Inside a turret's tool disc, a mitre gear pair turns the drive towards the tool at the side. Design the body that carries the output gear. Datum: where the shaft axes cross; x points to the tool, y rearward, in mm.

- Input carrier: face at y 39.5, pilot 66, M8 at x ±20, z ±43.5, 6 mm dowels at z ±44.
- Both gears: 64.2 across. The output gear enters from the side away from the tool, and a 68 mm cap closes that opening.
- Output bearings: 47 × 12, at x 44–56 and 72–84.
- Seal cap: at x 87, spigot 47, M5 at y ±22, z ±27.
- Guide ring: 266/240, front face at y −20, M6 on 253 at 45°.
- Room: 270 across from y −52.5 to 35.5, then a 136 hole.

The body goes in from the front, is turned to align the tool drive, then dowelled from there. 40 N·m peaks, 5,000 rpm, grease. 200 a year.

Body, nose and four arms come out as one sand casting, with a core for the gears' room. Ductile GJS-600 suits the arms, which are only 22 mm wide and 12 mm thick under their screws; grey iron would be more brittle there.

The 66 mm pilot bore lets the 64.2 mm input gear in from behind. The output gear enters through the 68 mm bore opposite the nose. Both bearing seats are bored in one holding, and a 16 mm long land of 41 mm bore between them supports the outer rings.

The body is 96 × 106 mm, and its rear end reaches into the disc's 136 mm hole. Square corners would strike the hole's edge. With 16 mm radii about 4 mm stays free.

Once fitted, the head can be reached only from the front. Each dowel therefore sits in the last 12 mm of the body, at the end of an 8 mm hole that passes drill, reamer and puller. The M8 screws go in from the front too.

The model, in CadQuery:

```python
"""Bevel head. Origin: the gears' apex; axes as the turret's."""

import cadquery as cq

DRAFT = 1
SPOT_FACE = 2
PITCH = {3: 0.5, 4: 0.7, 5: 0.8, 6: 1, 8: 1.25, 10: 1.5, 12: 1.75}
CLEAR = {3: 3.4, 4: 4.5, 5: 5.5, 6: 6.6, 8: 9, 10: 11}
SINK = {5: 9.5, 6: 11, 8: 14, 10: 17}
B7005 = (25, 47, 12)
CAST_R = 3
BLEND_R = 5
SHOULDER_S = 56
OUTER_S = 72
NOSE_S = 87
GUIDE_OD = 266
GUIDE_W = 40
GUIDE_PCD = 253
ARM_T, ARM_W, ARM_R, ARM_TAPER = 12, 22, 8, (140, 230)
HEAD_X, HEAD_Z, HEAD_L, HEAD_R = 96, 106, 80, 16
HEAD_S, HEAD_BORE, HEAD_PILOT, HEAD_SCREW = 39.5, 68, 66, (20, 43.5)
HEAD_SINK = 10.5
NOSE_SIZE = (60, 72)
NOSE_CORNER = 8
NOSE_SCREW = (22, 27)
HEAD_PARTING, ARM_FACE, HEAD_PILOT_L, HEAD_ROOM = -GUIDE_W / 2 - 2, -GUIDE_W / 2 - ARM_T - SPOT_FACE, 32, (70, -36, 38)  # the cored room: diameter, ends
NIPPLE_AT, NIPPLE_SEAT = (24, 20), (10, SPOT_FACE)
HEAD_DOWEL_PCD = 88
HEAD_FOOT, HEAD_DOWEL_WAY = 12, 8  # the head's dowels lie in its foot, at the end of two holes that pass drill, reamer and puller
NOSE_TAP = (5, 12)
RING_LAND = 41


def corners(x, y):
    return [(x, y), (-x, y), (-x, -y), (x, -y)]


def rounded(width, height, radius, angle=0):
    """A rectangle with round corners."""
    return cq.Sketch().rect(width, height, angle).vertices().fillet(radius).reset()


def forward(y):
    """A workplane that looks to the front; its x and y are the turret's x and z."""
    return cq.Workplane("XZ", origin=(0, y, 0))


def backward(y):
    """A workplane that looks to the rear; its x and y are the turret's z and x."""
    return cq.Workplane("ZX", origin=(0, y, 0))


front = HEAD_S - HEAD_L

nose = (
    backward(-NOSE_SIZE[0] / 2)
    .center(0, (NOSE_S + 1) / 2)
    .rect(NOSE_SIZE[1] + 1, NOSE_S + 1)
    .extrude(NOSE_SIZE[0], taper=DRAFT)
    .edges("|X")
    .fillet(NOSE_CORNER)
)
body = (
    forward(HEAD_PARTING)
    .placeSketch(rounded(HEAD_X, HEAD_Z, HEAD_R))
    .extrude(HEAD_PARTING - front, taper=DRAFT)
    .union(
        backward(HEAD_PARTING)
        .placeSketch(rounded(HEAD_Z, HEAD_X, HEAD_R))
        .extrude(HEAD_S - HEAD_PARTING, taper=DRAFT)
    )
    .faces("<Y")
    .edges()
    .fillet(1.5)
)
nose_solid = nose.val()
casting = nose.union(body)
casting = casting.edges().filter(
    lambda edge: HEAD_X / 2 - 2 < edge.Center().x < HEAD_X / 2 + 1
    and nose_solid.isInside(edge.positionAt(0.5), 0.01)
).fillet(CAST_R)

arms = (
    rounded(GUIDE_OD - 1, ARM_W, ARM_R, 45)
    .face(rounded(GUIDE_OD - 1, ARM_W, ARM_R, -45))
    .clean()
    .reset()
)
spider = (
    arms.copy()
    .face(rounded(HEAD_X, HEAD_Z, HEAD_R))
    .clean()
    .reset()
    .vertices()
    .filter(lambda corner: HEAD_X / 2 - HEAD_R + 1 < abs(corner.Center().x) < HEAD_Z / 2)
    .fillet(BLEND_R)
    .reset()
)
casting = casting.union(
    forward(HEAD_PARTING).placeSketch(spider).extrude(HEAD_PARTING - front, taper=DRAFT)
)

# fillets from the arms' backs to the body
roots = (
    forward(HEAD_PARTING)
    .rect(2 * HEAD_X, 2 * HEAD_Z)
    .extrude(1)
    .union(
        backward(HEAD_PARTING)
        .placeSketch(rounded(HEAD_Z, HEAD_X, HEAD_R))
        .extrude(-HEAD_PARTING, taper=DRAFT)
    )
    .edges(
        cq.selectors.BoxSelector(
            (-HEAD_X / 2 - 1, HEAD_PARTING - 0.5, -HEAD_Z / 2 - 1),
            (HEAD_X / 2 + 1, HEAD_PARTING + 0.5, HEAD_Z / 2 + 1),
            boundingbox=True,
        )
    )
    .fillet(BLEND_R)
    .intersect(backward(HEAD_PARTING).placeSketch(arms).extrude(2 * BLEND_R, taper=DRAFT))
)
arm_fronts = (
    cq.Workplane("XY")
    .polyline([
        (ARM_TAPER[0] / 2, front),
        (ARM_TAPER[1] / 2, ARM_FACE),
        (GUIDE_OD, ARM_FACE),
        (GUIDE_OD, front),
    ])
    .close()
    .revolve(360, (0, 0, 0), (0, 1, 0))
)
# seats of the guide ring
pads = (
    cq.Sketch()
    .parray((GUIDE_OD - 1 - ARM_W) / 2, 45, 360, 4)
    .rect(ARM_W, ARM_W)
    .reset()
    .vertices()
    .fillet(ARM_R)
    .reset()
)
casting = (
    casting.union(roots)
    .cut(arm_fronts)
    .union(
        backward(HEAD_PARTING)
        .placeSketch(pads)
        .extrude(-GUIDE_W / 2 - HEAD_PARTING, taper=DRAFT)
    )
)

(room, near, far), seat = HEAD_ROOM, B7005[1]
bores = (
    cq.Workplane("XY")
    .polyline([
        (-HEAD_X, 0),
        (-HEAD_X, HEAD_BORE / 2),
        (near, HEAD_BORE / 2),
        (near, room / 2),
        (far - 3, room / 2),
        (far, room / 2 - 3),
        (far, seat / 2),
        (SHOULDER_S, seat / 2),
        (SHOULDER_S, RING_LAND / 2),
        (OUTER_S, RING_LAND / 2),
        (OUTER_S, seat / 2),
        (NOSE_S, seat / 2),
        (NOSE_S, 0),
    ])
    .close()
    .revolve(360, (0, 0, 0), (1, 0, 0))
)

# a tapped hole of the nose, with the drill's point
tap_d, tap_depth = NOSE_TAP
core_d, core_depth = round(tap_d - PITCH[tap_d] + 0.01, 1), tap_depth + 3 * PITCH[tap_d]
tap = (
    cq.Workplane("XZ")
    .polyline([
        (0, 0),
        (tap_d / 2, 0),
        (tap_d / 2, -tap_depth),
        (core_d / 2, -tap_depth),
        (core_d / 2, -core_depth),
        (0, -core_depth - 0.3 * core_d),
    ])
    .close()
    .revolve(360, (0, 0, 0), (0, 1, 0))
    .val()
)

head = (
    casting.cut(
        cq.Workplane("XY")
        .box(5, 2 * HEAD_L, HEAD_Z)
        .translate((NOSE_S + 2.5, 0, 0))
    )
    .cut(bores)
    .cut(forward(HEAD_S).circle(HEAD_PILOT / 2).extrude(HEAD_PILOT_L))
    .copyWorkplane(forward(front))
    .pushPoints(corners(*HEAD_SCREW))
    .cboreHole(CLEAR[8], SINK[8], HEAD_SINK, HEAD_L)
    .copyWorkplane(forward(front))
    .pushPoints([(0, HEAD_DOWEL_PCD / 2), (0, -HEAD_DOWEL_PCD / 2)])
    .cboreHole(6, HEAD_DOWEL_WAY, HEAD_L - HEAD_FOOT, HEAD_L)
    .copyWorkplane(forward(ARM_FACE))
    .polarArray(GUIDE_PCD / 2, 45, 360, 4)
    .cboreHole(CLEAR[6], SINK[6], SPOT_FACE, ARM_T + SPOT_FACE)
    .copyWorkplane(cq.Workplane("YZ", origin=(NOSE_S, 0, 0)))
    .pushPoints(corners(*NOSE_SCREW))
    .cutEach(lambda place: tap.moved(place), True)
    .copyWorkplane(forward(front))
    .pushPoints([NIPPLE_AT])
    .cboreHole(6, *NIPPLE_SEAT, 15)  # M6
)

result = head
```
